- What it does: screws in and out of a drill chuck's body and moves three jaws together, forward to grip and back to open.
- Positions: z runs rearward along the axis, given with the jaws fully forward.
- Body: Tr10 × 2 left-hand nut from z = 38 to 53, then an 11 mm bore to z = 66. The body's front face, z = 38, must stop the spindle after 17.5 mm of travel. At least 10 mm of screw stays in the nut.
- Jaws, at 120°: each ends in a neck 3 mm wide from z = 11.5 to 14 and a foot 4.95 mm wide from z = 14 to 16, reaching from near the axis to radius 11 mm at its rear face. The feet slide 6.4 mm outward during the travel.
- Guide round it: 23 mm bore from z = 11.
- Load: 12 kN of thrust with 10 N·m; light pull when opening.
- Must not unscrew under load. Light oil.
- Yearly need: 5,000.

Thrust and torque meet behind the head, so I want one solid piece of hardened 42CrMo4, turned from bar. The thread is lapped with its own nut. Its helix angle is 4°, below an oiled friction angle of about 6.5°, so it stays put.

The head is 22.8 mm across, from z = 11.7 to 20.5, where its rear face meets the body after 17.5 mm. The screw ends at z = 48, which keeps 10 mm in the nut. The relief behind the head is 7.4 mm across with a 1 mm radius. There 280 MPa of compression and 126 MPa of shear combine to about 350 MPa.

Three T-slots meet on the axis, 3.2 mm wide at the neck and 6 mm below. Their floors lie in one plane at z = 16, so all jaws advance alike; the lips pull them back. The jaws bend the head across the slots' inner corners. I drill a 2.5 mm relief along each side of every slot before milling, which rounds them and leaves a flat floor 4.8 mm wide.

The model, in FreeCAD:

```python
"""Spindle."""

import FreeCAD as App
import Part
from FreeCAD import Vector
from math import cos, radians, tan

ROOM = 0.2  # between faces that pass each other
EDGE = 0.5
JAWS, STROKE = 3, 17.5  # the stroke opens the jaws' grip from 0.7 to 13.4 across
JAW_HEEL = 16
FLANK_SLOPE = tan(radians(180 / JAWS))
JAW_NECK_W, JAW_NECK_Z, FOOT_Z = 3, 11.5, 14
HEAD_D, HEAD_REAR = 22.8, 20.5
HEAD_FRONT = JAW_NECK_Z + ROOM
SCREW_D, SCREW_PITCH = 10, 2  # Tr10 x 2 left-hand, ISO 2904; screw and nut are hard, lapped together and run in a film of light oil
SCREW_L = STROKE + SCREW_D  # one diameter stays in the nut when shut
SCREW_RELIEF_D, SCREW_RELIEF_W, SCREW_RELIEF_R, SCREW_EDGE = 7.4, 2, 1, 1.3
THREAD_ANGLE, CREST_GAP, GROOVE_ROOT_W, BACKLASH = 30, 0.25, 0.6, 0.08
SCREW_ROOT_D = SCREW_D - SCREW_PITCH - 2 * CREST_GAP
GROOVE_Z = HEAD_REAR + 1.5  # where the screw's groove runs out into the relief
SCREW_START, SCREW_END = HEAD_REAR + SCREW_RELIEF_W + SCREW_EDGE, HEAD_REAR + SCREW_L
TEE_NECK_W, TEE_W, TEE_Z = JAW_NECK_W + ROOM, 6, FOOT_Z - ROOM
TEE_RELIEF_D, TEE_RELIEF_Z = 2.5, (TEE_Z + JAW_HEEL) / 2  # rounds the T-slots' corners, across which the jaws bend the head
THIRDS = [App.Placement(Vector(), App.Rotation(Vector(0, 0, 1), k * 360 / JAWS)) for k in range(JAWS)]
# each relief's seam faces the open slot
TEE_RELIEFS = [place * App.Placement(Vector(TEE_W / 2 / FLANK_SLOPE, side * TEE_W / 2, TEE_RELIEF_Z),
                                     App.Rotation(Vector(0, 1, 0), 90) * App.Rotation(Vector(0, 0, 1), -90 * side))
               for place in THIRDS for side in (-1, 1)]


def screw_groove(root_d, root_w, open_d, turns):
    """A trapezoidal thread's left-hand groove, rising from z = 0."""
    open_w = root_w + abs(open_d - root_d) * tan(radians(THREAD_ANGLE / 2))
    helix = Part.makeLongHelix(SCREW_PITCH, turns * SCREW_PITCH, root_d / 2, 0, True)
    profile = Part.makePolygon([
        Vector(root_d / 2, 0, -root_w / 2), Vector(open_d / 2, 0, -open_w / 2),
        Vector(open_d / 2, 0, open_w / 2), Vector(root_d / 2, 0, root_w / 2),
        Vector(root_d / 2, 0, -root_w / 2)])
    return Part.Wire(helix.Edges).makePipeShell([profile], True, True)


groove = screw_groove(SCREW_ROOT_D, GROOVE_ROOT_W + BACKLASH, SCREW_D + ROOM, round(SCREW_L / SCREW_PITCH))

outline = Part.makePolygon([Vector(r, 0, z) for r, z in (
    (SCREW_RELIEF_D / 2, HEAD_REAR + SCREW_RELIEF_R),
    (SCREW_RELIEF_D / 2, HEAD_REAR + SCREW_RELIEF_W),
    (SCREW_D / 2, SCREW_START),
    (SCREW_D / 2, SCREW_END - SCREW_EDGE),
    (SCREW_D / 2 - SCREW_EDGE, SCREW_END),
    (0, SCREW_END),
    (0, HEAD_FRONT),
    (HEAD_D / 2 - EDGE, HEAD_FRONT),
    (HEAD_D / 2, HEAD_FRONT + EDGE),
    (HEAD_D / 2, HEAD_REAR - EDGE),
    (HEAD_D / 2 - EDGE, HEAD_REAR),
    (SCREW_RELIEF_D / 2 + SCREW_RELIEF_R, HEAD_REAR),
)])
arc_mid = SCREW_RELIEF_R * (1 - cos(radians(45)))
relief_arc = Part.Arc(
    Vector(SCREW_RELIEF_D / 2 + SCREW_RELIEF_R, 0, HEAD_REAR),
    Vector(SCREW_RELIEF_D / 2 + arc_mid, 0, HEAD_REAR + arc_mid),
    Vector(SCREW_RELIEF_D / 2, 0, HEAD_REAR + SCREW_RELIEF_R)).toShape()
section = Part.Face(Part.Wire(outline.Edges + [relief_arc]))
# the seam lies opposite the ends of the groove's turns
section.rotate(Vector(0, 0, 0), Vector(0, 0, 1), 180)
spindle = Part.makeSolid(section.revolve(Vector(0, 0, 0), Vector(0, 0, 1), 360).Shells[0])
spindle = spindle.cut(groove.translated(Vector(0, 0, GROOVE_Z)))

# three T-slots that meet on the axis
slots = []
for width, top in ((TEE_NECK_W, HEAD_FRONT), (TEE_W, TEE_Z)):
    slot = Part.makeBox(HEAD_D, width, JAW_HEEL - top, Vector(0, -width / 2, top))
    slots += [slot.transformed(place.toMatrix()) for place in THIRDS]
spindle = spindle.cut(slots[0].multiFuse(slots[1:]).removeSplitter())

# a round relief along each side of them, in to where it meets its neighbour
relief = Part.makeCylinder(TEE_RELIEF_D / 2, HEAD_D / 2)
spindle = spindle.cut([relief.transformed(place.toMatrix()) for place in TEE_RELIEFS])

result = spindle
Part.show(result)
```
